Design the weather housing of a 15 kV outdoor insulator, 328 mm long. Heights are from its lower end; the insulator stands upright.

It encloses a 32 mm rod from 19 to 309 mm. Metal barrels of 44 mm diameter cover the rod up to 62 mm from each end and from 136 to 196 mm. At both ends a 32 mm boss comes out on the axis. Round pads come out sideways to 36 mm from the axis, both on the same side: 22 mm diameter at height 15, 16 mm at height 308. Two pads at height 163, 24 mm high and 16 mm wide, come out to about 34 mm radius, one on that same side and one opposite.

An earthed clamp of 34 mm bore radius sits from 147 to 185 mm. Live metal lies against the side below 26 mm and above 299.5 mm. Creepage between live metal and clamp must be 250 mm or more, in rain and light pollution. Between heights 26 and 299.5 mm, other fixed hardware begins 78 mm from the axis, and a folded fuse holder can swing to within 64 mm of it. 20,000 a year.

Between the upper live metal and the clamp there are only 114.5 mm of height for 250 mm of creepage, so the surface has to be folded into sheds. I inject HTV silicone over the rod and its metal parts, which bonds the cover to them and leaves no joint along the core.

The trunk has 33.5 mm radius, which clears the clamp by 0.5 mm and leaves 11.5 mm of silicone over the barrels. Six sheds on each side of the clamp reach 53 mm radius at 18 mm pitch. Each adds about 30.6 mm of path, so the upper side has 114.5 + 6 × 30.6 = 298 mm and the lower about 305 mm.

The shed tops fall 15° outward to drain rain. They taper from 9.5 mm at the root to 2.4 mm at the rim, with rounded edges, so that they leave a mould split along the axis.

The model, in CadQuery:

```python
"""Housing."""

import cadquery as cq

HOUSING_L, TRUNK_R, SHED_R = 328, 33.5, 53
SHEDS, SHED_PITCH, FIRST_SHED = 6, 18, 36.5  # each side of the band
CORE_D, CRIMP_D = 32, 44
FITTING_L, FITTING_FLOOR, SLEEVE_L = 62, 19, 60
BOSS_D, BOSS_H, PAD_D, PAD_X = 32, 4, 16, 36
LOWER_PAD, UPPER_PAD = 12, 20
KEY_D, KEY_Z = 22, 15  # the lower pad
FITTING_SHOULDER = [(BOSS_D / 2, 5, 3), (CRIMP_D / 2, 10, 3)]
BAND_Z = 166
BAND_BORE_R = 34
BAND_SCREW_Z = -3
SLEEVE_PAD_H = 24


def profile(*corners):
    """A face through corners (x, z), or (x, z, radius)."""
    points = [c[:2] for c in corners]
    sketch = cq.Sketch().polygon([*points, points[0]])
    for x, z, radius in (c for c in corners if len(c) == 3):
        sketch = sketch.vertices(cq.selectors.NearestToPointSelector((x, z, 0))).fillet(radius).reset()
    return sketch


def turned(*corners):
    """The profile through the corners, revolved about z."""
    return cq.Workplane("YZ").placeSketch(profile(*corners)).revolve(360, (0, 0, 0), (0, 1, 0))


def pad(pad_z):
    """The height and the diameter of a fitting's side pad."""
    return (KEY_Z, KEY_D) if pad_z == LOWER_PAD else (pad_z, PAD_D)


def make_core():
    return cq.Workplane("XY", origin=(0, 0, FITTING_FLOOR)).circle(CORE_D / 2).extrude(HOUSING_L - 2 * FITTING_FLOOR)


def make_fitting(pad_z):
    z, d = pad(pad_z)
    side_pad = (
        cq.Workplane(cq.Plane(origin=(0, 0, z), xDir=(0, 0, -1), normal=(1, 0, 0)))
        .circle(d / 2)
        .extrude(PAD_X)
    )
    # the edges where the pad meets the turned body
    joint = cq.selectors.BoxSelector(
        (BOSS_D / 4, -CRIMP_D / 2, 0), (CRIMP_D / 2 + 2, CRIMP_D / 2, FITTING_L - 1), boundingbox=True
    )
    return (
        turned((0, -BOSS_H), (BOSS_D / 2, -BOSS_H), *FITTING_SHOULDER, (CRIMP_D / 2, FITTING_L), (0, FITTING_L))
        .union(side_pad)
        .edges(joint)
        .fillet(2)
    )


def make_sleeve():
    pads = (
        cq.Workplane("YZ", origin=(-BAND_BORE_R, 0, BAND_SCREW_Z))
        .slot2D(SLEEVE_PAD_H, PAD_D, 90)
        .extrude(2 * BAND_BORE_R)
    )
    # the edges where the pads meet the tube
    reach = CRIMP_D / 2 + 2
    joint = cq.selectors.BoxSelector(
        (-reach, -PAD_D, -SLEEVE_PAD_H), (reach, PAD_D, SLEEVE_PAD_H), boundingbox=True
    )
    return (
        cq.Workplane("XY", origin=(0, 0, -SLEEVE_L / 2))
        .circle(CRIMP_D / 2)
        .extrude(SLEEVE_L)
        .rotate((0, 0, 0), (0, 0, 1), 90)
        .union(pads)
        .edges(joint)
        .fillet(2)
    )


def make_housing():
    shed = [(TRUNK_R, -3, 2.5), (SHED_R, -1.2, 1), (SHED_R, 1.2, 1), (TRUNK_R, 6.5, 3)]
    levels = sorted(BAND_Z + way * (FIRST_SHED + i * SHED_PITCH) for way in (-1, 1) for i in range(SHEDS))
    upper_fitting = make_fitting(UPPER_PAD).rotate((0, 0, 0), (1, 0, 0), 180).translate((0, 0, HOUSING_L))
    return (
        turned(
            (0, 0),
            (TRUNK_R, 0, 3),
            *((r, level + z, e) for level in levels for r, z, e in shed),
            (TRUNK_R, HOUSING_L, 7),
            (0, HOUSING_L),
        )
        .cut(make_fitting(LOWER_PAD))
        .cut(upper_fitting)
        .cut(make_sleeve().translate((0, 0, BAND_Z)))
        .cut(make_core())
    )


result = make_housing()
```
